Four wrist leads of a robot can be unplugged inside its elbow, so that a worn wrist harness is changed alone. This part carries the four sockets.

- Mounting: a flat side wall of the cable room with two M5 threads 24 mm apart. Datum: the midpoint between them.
- The room is 76 mm wide, measured off that wall, and 130 mm along the line of the screws. It opens to the rear, square to that line; the plugs face the opening. A side opening, 78 × 72 mm, in the wall opposite the threads lies over both screws. Toward one end a boss 48 mm across stands from wall to wall, and leaves 41 mm from the datum along the line of the screws.
- Sockets: four, M12x1, made to screw through a 3 mm plate. Their bodies reach 8 mm behind it, and leads of 5 and 6 mm leave straight back.
- Plugs: two 17 mm across, two 16 mm, tightened by hand. They are angled, and their leads, again 6 and 5 mm, leave away from the threaded wall.
- The sockets are fitted first; the M5 screws must then be reachable with a 3 mm key.
- Pull on a plug: 50 N.
- Dry, enclosed room.
- Make 1,500 a year.

The sockets ask for a 3 mm plate facing the opening, and the threads are in a wall square to it. One bend in 3 mm DC01 joins the two. The blank is laser-cut, bent, then drilled and tapped M12x1 in a jig, and zinc-plated, which is enough in a dry room.

The upright stands 17 mm behind the screws, and is 60 mm wide and 50 mm high, inside the room and 11 mm clear of the boss. The sockets sit in two staggered rows, 20 and 39 mm above the wall. Neighbours are at least 22 mm apart, which leaves about 6 mm between plug bodies for fingertips. The 16 mm plugs sit in the lower row and go on first: their 5 mm leads rise past the upper plugs, one of them through a gap of 7 mm.

The stagger also puts the leads at 18, 6, −6 and −18 mm across, while the screws are at ±12 mm. So a key from the side opening passes between the leads once the sockets are in.

A pull of 50 N on the upper row bends the plate with 50 × 39 = 1,950 N mm. Over 60 × 3² / 6 = 90 mm³ that is 22 MPa.

The part in OpenSCAD (millimetres):

```openscad
// Plug plate.

$fn = 96;

PLATE = 3;
M5_CLEAR = 5.5;
PLUG_12_THREAD = 12;
BREAK_HEEL = -8;
BREAK_REACH = 17;
BREAK_HIGH = 50;
BREAK_WIDE = 60;
BREAK_BOLTS = [[0, -12], [0, 12]];
BREAK_SPOTS = [
    [6, 39],    // J5 power
    [18, 20],   // J5 encoder
    [-18, 39],  // J6 power
    [-6, 20]    // J6 encoder
];
eps = 0.01;

function arc(x, y, radius, from, to, steps = 24) =
    [for (i = [0 : steps])
        let (a = from + (to - from) * i / steps)
        [x + radius * cos(a), y + radius * sin(a)]];

// Plate bent up at x = toe (its outer face), with an inner radius of one thickness.
module angle_bar(heel, toe, high, wide) {
    bend = toe - 2 * PLATE;
    rotate([90, 0, 0])
        linear_extrude(height = wide, center = true)
            polygon(concat(
                [[heel, 0]],
                arc(bend, 2 * PLATE, 2 * PLATE, 270, 360),
                [[toe, high], [toe - PLATE, high]],
                arc(bend, 2 * PLATE, PLATE, 360, 270),
                [[heel, PLATE]]
            ));
}

// The metral outside a rounded upper corner of the upright leg, at +y.
module corner_cutter(radius) {
    translate([BREAK_REACH - PLATE - 1, BREAK_WIDE / 2 - radius, BREAK_HIGH - radius])
        rotate([90, 0, 90])
            linear_extrude(height = PLATE + 2)
                difference() {
                    square(radius + 1);
                    circle(r = radius);
                }
}

difference() {
    angle_bar(BREAK_HEEL, BREAK_REACH, BREAK_HIGH, BREAK_WIDE);

    for (side = [0, 1])
        mirror([0, side, 0])
            corner_cutter(2 * PLATE);

    for (p = BREAK_BOLTS)
        translate([p[0], p[1], -1])
            cylinder(d = M5_CLEAR, h = 6);

    // sockets
    for (p = BREAK_SPOTS)
        translate([BREAK_REACH - PLATE - 2, p[0], p[1]])
            rotate([0, 90, 0])
                cylinder(d = PLUG_12_THREAD, h = PLATE + 2 + eps);
}
```
